Under a drone's HDPE spray tank hang a filter, two pumps and a flow meter, some 1.5 kg with liquid. No screw may enter the tank, so your part joins them to its foot. 2,000 a year.

Datum: floor and centre line, y aft, in mm. The tank's foot is flat at z 222, up to 136 wide, from y −166 to 38, and its flanks curve up from there. Thread-forming 4.2 mm screws hold:
- the filter at x 0, y −171 and −101, bearing at z 207;
- the meter at x ±28, y −191, bearing at z 207;
- the pump brackets at x ±87, y −187 and −111, bearing at z 219.

The tank's outlet, at x 0, y −136, has a rubber grommet 31 across. A cable loom climbs past the front at x 0. Landings reach 2 g. Spilt chemicals and wash water must run off.

It has to be welded to an HDPE tank, so it is HDPE too, injection-moulded because it is mostly screw bosses.

A 3 mm floor lies against the tank's foot and spreads the load: 1.5 kg at 2 g is only 30 N. The floor reaches 116 mm to each side, beyond the foot, to where the pump brackets are. Their bosses can therefore rise 12 mm beside the tank. The filter's and meter's screws lie under or close to the foot, so those bosses hang down 12 mm instead, to z 207. Their holes stop short of the floor, and no screw can reach the tank.

A 3 mm rim, 17 mm high over all, runs round the front and sides and stiffens the wide floor. It falls away toward the back, which is open, so liquid drains there. A 34 mm hole clears the outlet's grommet, and a notch in the front edge lets the loom up.

CAD program (FreeCAD, mm):

```python
"""Pump carrier. Hot-plate welded under the tank's foot, so that no screw enters the tank. It drains at its open back."""

import math
import FreeCAD as App
import Part
from FreeCAD import Vector

FRONT, REAR, LEFT, RIGHT = -1, 1, 1, -1
SIDES = (LEFT, RIGHT)
TANK_FOOT = 222
OUTLET_Y = -136
PORT_D = 25
CARRIER, CARRIER_T, CARRIER_RIM, CARRIER_SEAT = (116, -197, -92), 3, 236, 207  # half width, front and back; its hanging bosses end at the seat
PUMP_X = 45
PUMP_INLET = 13
PUMP_H = 29
BRACKET_SCREW = (38, 13)
FILTER_EAR = 35
METER_SCREW = (28, -191)


def sin(a):
    return math.sin(math.radians(a))


def tan(a):
    return math.tan(math.radians(a))


def path(corners, z, inset=0):
    """Closed wire at z through convex corners (x, y) or (x, y, radius), moved inward by inset."""
    points, stops = [Vector(c[0], c[1], z) for c in corners], []
    for k, (c, p) in enumerate(zip(corners, points)):
        a, b = (points[k - 1] - p).normalize(), (points[(k + 1) % len(points)] - p).normalize()
        half = math.degrees(a.getAngle(b)) / 2
        middle = (a + b).normalize()
        p = p + middle * (inset / sin(half))
        if len(c) < 3 or not c[2]:
            stops.append([p])
            continue
        r = c[2] - inset
        stops.append([p + a * (r / tan(half)), p + middle * (r * (1 / sin(half) - 1)), p + b * (r / tan(half))])
    edges = []
    for here, after in zip(stops, stops[1:] + stops[:1]):
        if len(here) == 3:
            edges.append(Part.Arc(*here).toShape())
        if (after[0] - here[-1]).Length > 1e-6:
            edges.append(Part.LineSegment(here[-1], after[0]).toShape())
    return Part.Wire(edges)


def box(x0, x1, y0, y1, r=0):
    return [(x0, y0, r), (x1, y0, r), (x1, y1, r), (x0, y1, r)]


def centred(w, l, r=0, x=0, y=0):
    return box(x - w / 2, x + w / 2, y - l / 2, y + l / 2, r)


def both_x(half):
    return half + [(-c[0], *c[1:]) for c in reversed(half) if c[0]]


def pad(corners, z0, z1, draft):
    """An outline drawn at z0 and carried to z1, narrowing by its draft."""
    return Part.makeLoft([path(corners, z0), path(corners, z1, abs(z1 - z0) * tan(draft))], True, True)


def boss(spots, d, z0, z1, draft):
    """Round bosses of diameter d at z0, narrowing toward z1."""
    h = abs(z1 - z0)
    along = Vector(0, 0, math.copysign(1, z1 - z0))
    return [Part.makeCone(d / 2, d / 2 - h * tan(draft), h, Vector(x, y, z0), along) for x, y in spots]


PUMP_Y = OUTLET_Y - PUMP_INLET
CARRIER_UNDER = TANK_FOOT - CARRIER_T
FILTER_SCREWS = [(0, OUTLET_Y + e * FILTER_EAR) for e in (FRONT, REAR)]
METER_SCREWS = [(s * METER_SCREW[0], METER_SCREW[1]) for s in SIDES]
BRACKET_SCREWS = [(s * (PUMP_X + PUMP_H + BRACKET_SCREW[1]), PUMP_Y + e * BRACKET_SCREW[0]) for s in SIDES for e in (FRONT, REAR)]

half, front, back = CARRIER
carrier = pad(both_x([(half, front, 24), (half, back - 12, 12), (half - 40, back, 12)]), CARRIER_UNDER, CARRIER_RIM, 1)
carrier = carrier.cut(pad(both_x([(half - CARRIER_T, front + CARRIER_T, 21), (half - CARRIER_T, 0)]), CARRIER_RIM, TANK_FOOT, 1))
slope = [(back - 54, CARRIER_RIM + 1), (back - 24, TANK_FOOT), (0, TANK_FOOT), (0, CARRIER_RIM + 1)]
slope = Part.makePolygon([Vector(-half, y, z) for y, z in slope + slope[:1]])
carrier = carrier.cut(Part.Face(slope).extrude(Vector(2 * half, 0, 0)))
carrier = carrier.cut(pad(centred(28, 36, 6, 0, front), CARRIER_UNDER, CARRIER_RIM, -1))  # the loom's way up
carrier = carrier.fuse(boss(BRACKET_SCREWS, 9, TANK_FOOT, CARRIER_RIM - 2, 1))
carrier = carrier.cut(boss(BRACKET_SCREWS, 3.4, CARRIER_UNDER, CARRIER_RIM - 4, 0.5))
carrier = carrier.fuse(boss(FILTER_SCREWS + METER_SCREWS, 9, CARRIER_UNDER, CARRIER_SEAT, 1))
carrier = carrier.cut(boss(FILTER_SCREWS + METER_SCREWS, 3.4, CARRIER_SEAT, CARRIER_UNDER - 0.5, 0.5))
carrier = carrier.cut(boss([(0, OUTLET_Y)], PORT_D + 9, CARRIER_UNDER, TANK_FOOT, -1))

result = carrier.removeSplitter()
Part.show(result)
```
